Blood tubes, 15.6 mm across with round tips, spin in a centrifuge at up to 2,270 g. Each stands in a removable cup, which is the part to design. The tube rests on a 2 mm rubber cushion and must be carried by its tip, not by its 18 mm cap, whose underside is 95 mm above the tip. The cup hangs in a holder's 18.8 mm bore, whose upper edge is a 45° seat opening to 19.8 mm, 3 mm above the holder's pivot. When it swings out, its tip must stay within 80 mm of the pivot to clear the chamber. Cup and contents pull 700 N on the seat. If a tube breaks, the cup holds the spill and then goes into the autoclave. Yearly need: 72,000.

Blood, saline and steam at 121 °C call for 316 stainless. With 72,000 a year, a cup deep drawn from 1.5 mm sheet, and annealed between steps, beats one turned from bar.

The bore is 17.3 mm, which leaves the tube 1.7 mm of play. The wall is ironed to 0.5 mm: 700 N over π × 17.8 × 0.5 = 28 mm² is only 25 MPa, and every gram saved here lowers the load on the rotor. The floor stays 1.5 mm thick under the cushion. The tip is round, as the tube is, so a spill has no corner to settle in.

At the top the wall widens at 45° to 21.3 mm outside. This shoulder rests on the holder's seat, and the 20.3 mm mouth guides the tube in. The tip lies 77.5 mm below the pivot and the rim 9 mm above it. The cap then hangs 12 mm clear of the rim, so the tube stands on its cushion.

CAD program (OpenSCAD, mm):

```openscad
// Sleeve. A thin, ironed wall on a thicker round floor, with a widened mouth.

$fn = 96;

HOLDER_TOP = 3;
HOLDER_HOLE = 18.8;
HOLDER_SEAT = 0.5;
SLEEVE_BORE = 17.3;  // 16x100 hole
SLEEVE_MOUTH = 20.3;
SLEEVE_T = 0.5;
SLEEVE_DROP = 77.5;
SLEEVE_COLLAR = 6;
SLEEVE_FLOOR = 1.5;

function heading(a, b) = atan2(b[1] - a[1], b[0] - a[0]);
function left(angle) = [-sin(angle), cos(angle)];

// An arc of radius r at corner p, from one heading to the next, shifted to its left.
function bend(p, r, from, to, shift) =
    let (
        side = sign(to - from),
        reach = r * tan(abs(to - from) / 2),
        centre = p - reach * [cos(from), sin(from)] + side * r * left(from),
        steps = ceil($fn * abs(to - from) / 360)
    )
    [for (i = [0 : steps]) centre - (side * r - shift) * left(from + (to - from) * i / steps)];

// A line through points, with a radius at each corner, shifted to its left.
// It starts at the first corner's arc.
function rounded(points, radii, shift = 0) =
    let (
        last = len(points) - 1,
        ways = [for (k = [0 : last - 1]) heading(points[k], points[k + 1])]
    )
    [
        for (k = [0 : len(radii) - 1])
            each bend(points[k + 1], radii[k], ways[k], ways[k + 1], shift),
        points[last] + shift * left(ways[last - 1])
    ];

function reversed(points) = [for (i = [len(points) - 1 : -1 : 0]) points[i]];

SLEEVE_R = SLEEVE_BORE / 2 + SLEEVE_T;
SLEEVE_STEP = (SLEEVE_MOUTH - SLEEVE_BORE) / 2;
SHOULDER_Z = HOLDER_TOP - (HOLDER_HOLE / 2 + HOLDER_SEAT - SLEEVE_R);
SLEEVE_LINE = [
    [SLEEVE_R, SHOULDER_Z],
    [SLEEVE_R + SLEEVE_STEP, SHOULDER_Z + SLEEVE_STEP],
    [SLEEVE_R + SLEEVE_STEP, HOLDER_TOP + SLEEVE_COLLAR]
];

function sleeve_skin(tip, inset) =
    rounded(concat([[0, tip], [SLEEVE_R, tip]], SLEEVE_LINE), [SLEEVE_R, 0.9, 1.4], inset);

module sleeve() {
    rotate_extrude()
        polygon(concat(
            sleeve_skin(-SLEEVE_DROP, 0),
            reversed(sleeve_skin(-SLEEVE_DROP + SLEEVE_FLOOR - SLEEVE_T, SLEEVE_T))
        ));
}

sleeve();
```
